- A keel along the underside of a driverless carrier, to which two floor pans are screwed from below. 40 a year.
- Datum: x = 0 at the drive wheels, positive to the rear; y = 0 at the middle; z = 0 at the floor.
- The pans meet at y = 0 with their top faces at z = 36. Each weighs about 5 kg and has M4 screws at y = 20 from the middle, x = ±135 and ±405.
- It is welded to a battery bay, underside at z = 79 from x = -434 to -215, and to the rear wall's inner face at x = 645.
- At x = 0 a wheel motor lies on each side, its tail 133 from the middle and its underside at z = 60. It must draw 40 inward and drop out once the pan is off.
- A swing axle is fitted from below, ahead of x = -480.

Two light pans need a straight, stiff line to screw to, not a strong one. A channel folded from 3 mm S235 gives that with two bends, and it welds to the bay and the rear wall.

The web lies at z = 36, flat on the pans. The flanges rise 43 mm to the bay's underside. They also stiffen the 860 mm between bay and rear wall, where nothing else holds the keel.

The channel is 80 mm wide. A motor drawn 40 mm inward still has its tail about 93 mm from the middle, so it drops past the flange with over 50 mm to spare. The front end stops at x = -430, which leaves the way for the axle open.

Eight M4 threads are tapped straight into the web. Its 3 mm give about four turns, enough for a pan, and no loose nuts are needed.

The part in build123d (millimetres):

```python
"""Spine. The keel to which both floor pans are screwed. It is narrow, so that a wheel motor can be drawn off its reducer, and stops short of the swing axle."""

import math
from build123d import *

HALF_L = 650
SKIN = 2
WALL = 3
OUT_L = HALF_L - SKIN
IN_L = OUT_L - WALL
SPINE_HALF = 40
SPINE_FRONT = -430
PAN_TOP = 36
BAY_FLOOR = 82
LEFT = (0, -1, 0)
HERE, ABOUT = Location(), Rot(0, 0, 180)
BOTH = [HERE, ABOUT]
CUT = Mode.SUBTRACT


def within(parents, places, lift=0):
    return [parent * place * Pos(0, 0, lift) for parent in parents for place in places]


SPINE_HOLES = [Pos(x, -SPINE_HALF / 2, PAN_TOP) for x in range(-405, 406, 270)]


def rods(places, d, z0, z1, mode=Mode.ADD):
    with Locations(*within([HERE], places, z0)):
        Cylinder(d / 2, z1 - z0, align=(Align.CENTER, Align.CENTER, Align.MIN), mode=mode)


def folded(walls, out, t, r=None, seam=0):
    """Sheet metal from the sharp-cornered outlines of its walls on one face of the sheet; out points off that face of the first wall.

    Each wall is bent, with inside radius r, from the first earlier wall that shares an edge with it. Other shared edges stay open as corner seams,
    free edges are set back by seam, and a bend that ends within an edge gets a relief.
    """
    r = r or t
    walls = [[Vector(p) for p in wall] for wall in walls]
    sides = lambda wall: list(zip(wall, wall[1:] + wall[:1]))
    same = lambda e, f: (e[0] - f[1]).length + (e[1] - f[0]).length < 1e-6
    normal = lambda wall: sum((a.cross(b) for a, b in sides(wall)), Vector()).normalized()
    if normal(walls[0]).dot(Vector(out)) < 0:
        walls[0].reverse()
    parent = {}
    for k, wall in list(enumerate(walls))[1:]:
        parent[k] = next(j for j in range(k) if any(same(e, f) or same(e[::-1], f) for e in sides(wall) for f in sides(walls[j])))
        if not any(same(e, f) for e in sides(wall) for f in sides(walls[parent[k]])):
            wall.reverse()
    normals = [normal(wall) for wall in walls]

    def edge_of(k, edge):
        """Direction, inward direction, set-back, and the wall that is bent from this edge with the bend's angle."""
        way = (edge[1] - edge[0]).normalized()
        inward = normals[k].cross(way)
        for j, other in enumerate(walls):
            if any(same(edge, f) for f in sides(other)):
                angle = math.atan2(normals[k].cross(normals[j]).dot(way), normals[k].dot(normals[j]))
                if parent.get(k) == j or parent.get(j) == k:
                    return way, inward, (r + t * (angle > 0)) * abs(math.tan(angle / 2)), (j, angle)
                return way, inward, t * abs(math.tan(angle / 2)) + 0.2, None
        return way, inward, seam, None

    solids, tangents = [], {}
    for k, wall in enumerate(walls):
        edges, corners = [edge_of(k, edge) for edge in sides(wall)], []
        for p, (u, m, a, bent), (_, n, b, _) in zip(wall, edges[-1:] + edges, edges):
            c = m.dot(n)
            if c < 0.9999:
                corners.append([p + (m * (a - b * c) + n * (b - a * c)) / (1 - c * c)])
            else:
                first, last, deep = p - u * t * (not bent), p + u * t * bool(bent), m * (max(a, b) + t)
                corners.append([first + m * a, first + deep, last + deep, last + m * b])
        solids.append(Solid.extrude(Face(Wire.make_polygon([p for corner in corners for p in corner])), -normals[k] * t))
        for i, (way, _, _, bent) in enumerate(edges):
            if bent:
                key = tuple(round(v, 3) for v in wall[i] + wall[(i + 1) % len(wall)])
                tangents.setdefault(key, []).append((k, way, bent[1], corners[i][-1], corners[(i + 1) % len(wall)][0]))
    for (k, way, angle, a, b), (_, _, _, c, d) in tangents.values():
        a, b, n = a + way * max((d - a).dot(way), 0), b + way * min((c - b).dot(way), 0), normals[k]
        axis = Axis(a - n * (r + t) if angle > 0 else a + n * r, way if angle > 0 else -way)
        solids.append(Solid.revolve(Face(Wire.make_polygon([a, b, b - n * t, a - n * t])), abs(math.degrees(angle)), axis))
    add(solids[0].fuse(*solids[1:]).clean() if solids[1:] else solids[0])


def strip(path, place, half, t, out, r=None):
    """Sheet of one width, bent along a path of (y, z) points in a place's coordinates; its x runs along the bends."""
    point = lambda x, p: (place * Pos(x, *p)).position
    folded([[point(-half, a), point(half, a), point(half, b), point(-half, b)] for a, b in zip(path, path[1:])], out, t, r)


top = BAY_FLOOR - WALL
with BuildPart() as spine:
    strip([(-SPINE_HALF, top), (-SPINE_HALF, PAN_TOP), (SPINE_HALF, PAN_TOP), (SPINE_HALF, top)], Pos((SPINE_FRONT + IN_L) / 2, 0, 0), (IN_L - SPINE_FRONT) / 2, WALL, LEFT)
    rods(within(BOTH, SPINE_HOLES), 4, 0, WALL, CUT)

result = spine.part
```
